- Floor of a rail cart's front end bay; 20 a year. It closes the chassis on top and carries the hydraulics.
- Datum: middle of its inner edge; x across, y towards the cart's end.
- Below it, welded: side webs 12 thick at x = ±469, with ribs out to ±515; end plate, outer face at y = 721.
- On top: power unit, 36 kg, four M10 at x = ±30, y = 351 and 521; oil block, M8 at x = 132 and 228, y = 166; cable clips, M6 at x = −315 and −365, y = 176.
- Underneath: hand valve, M8 at x = 60 and 200, y = 651; junction box, M5 at x = ±90, y = 456; clips, M6 at x = −135 and −185, y = 176.
- Two 10 mm hoses (x = 64, 110) and a cable (x = −12) pass through near y = 581.
- Two 40 mm square posts stand at x = ±437, y = 136, with up to 10 kN each.

The posts decide the thickness. Each stands 26 mm inside the web's face, so 10 kN bends the plate with 0.26 kN m. Spread over about 92 mm, a 12 mm plate sees 0.26 × 10⁶ / (92 × 12² / 6) = 118 MPa, half of S235's yield.

Twelve millimetres also gives the M10 screws 12 mm of thread, so everything bolts into tapped holes and no nut has to be held from the other side.

The plate is 1,030 wide, which covers the ribs outside the webs, and 724 long. That leaves a 3 mm lip beyond the end plate.

One opening of 260 × 60 with 15 mm corners, centred at y = 581, takes both hoses and the cable, with room for edge trim and later lines.

It is laser-cut flat, then drilled and tapped at 14 places. The threads are masked when the plate is painted.

The model, in FreeCAD:

```python
"""Pump bay plate.

The origin is the cart's middle, level with the plate's underside: the inner edge lies at y = 2264.
Places typed with a negative y are in the cart's own axes, half a turn from the plate's; PUMP_BAY_TAPS turns them.
"""

import FreeCAD as App
import Part
from FreeCAD import Vector

PLATE = 12
FRAME_X = 515
FRAME_Y = 2985
BAY_T, BAY_Y, BAY_LIP = PLATE, 2264, 3
CABLE_HOLE = (260, 60)
CABLE_HOLE_Y = 2845
CABLE_HOLE_R = 15
PUMP_Y = -2700
PUMP_BOLTS = (60, 170)
TEE_AT = (-180, -2430)
TEE_BOLTS = 96
HAND_VALVE_AT = (-130, -2915)
HAND_VALVE_BOLTS = 140
JUNCTION_Y = -2720
JUNCTION_SCREWS = 180
CLIP_SCREW = 15
PUMP_CLIPS = [(300, -2440), (350, -2440)]
TRUNK_CLIPS = [(120, -2440), (170, -2440)]
SIDES = (-1, 1)
CORNERS = [(sx, sy) for sx in SIDES for sy in SIDES]


def grid(size, centre=(0, 0)):
    """The four corners of a rectangular hole pattern."""
    return [(centre[0] + sx * size[0] / 2, centre[1] + sy * size[1] / 2) for sx, sy in CORNERS]


def pair(pitch, centre=(0, 0)):
    return [(centre[0] + s * pitch / 2, centre[1]) for s in SIDES]


PUMP_BAY_TAPS = [(10, grid(PUMP_BOLTS, (0, -PUMP_Y))), (8, [(-x, -y) for x, y in pair(TEE_BOLTS, TEE_AT) + pair(HAND_VALVE_BOLTS, HAND_VALVE_AT)]), (5, pair(JUNCTION_SCREWS, (0, -JUNCTION_Y))),
                 (6, [(-x - CLIP_SCREW, -y) for x, y in PUMP_CLIPS + TRUNK_CLIPS])]


t = BAY_T
taps = PUMP_BAY_TAPS

blank = Part.makeBox(2 * FRAME_X, FRAME_Y + BAY_LIP - BAY_Y, t, Vector(-FRAME_X, BAY_Y, 0))

cable_hole = Part.makeBox(CABLE_HOLE[0], CABLE_HOLE[1], t + 2,
                          Vector(-CABLE_HOLE[0] / 2, CABLE_HOLE_Y - CABLE_HOLE[1] / 2, -1))
cable_hole = cable_hole.makeFillet(CABLE_HOLE_R, [e for e in cable_hole.Edges if e.BoundBox.ZLength > t])

holes = [Part.makeCylinder(d / 2, t + 2, Vector(x, y, -1)) for d, places in taps for x, y in places]

result = blank.cut([cable_hole] + holes)
Part.show(result)
```
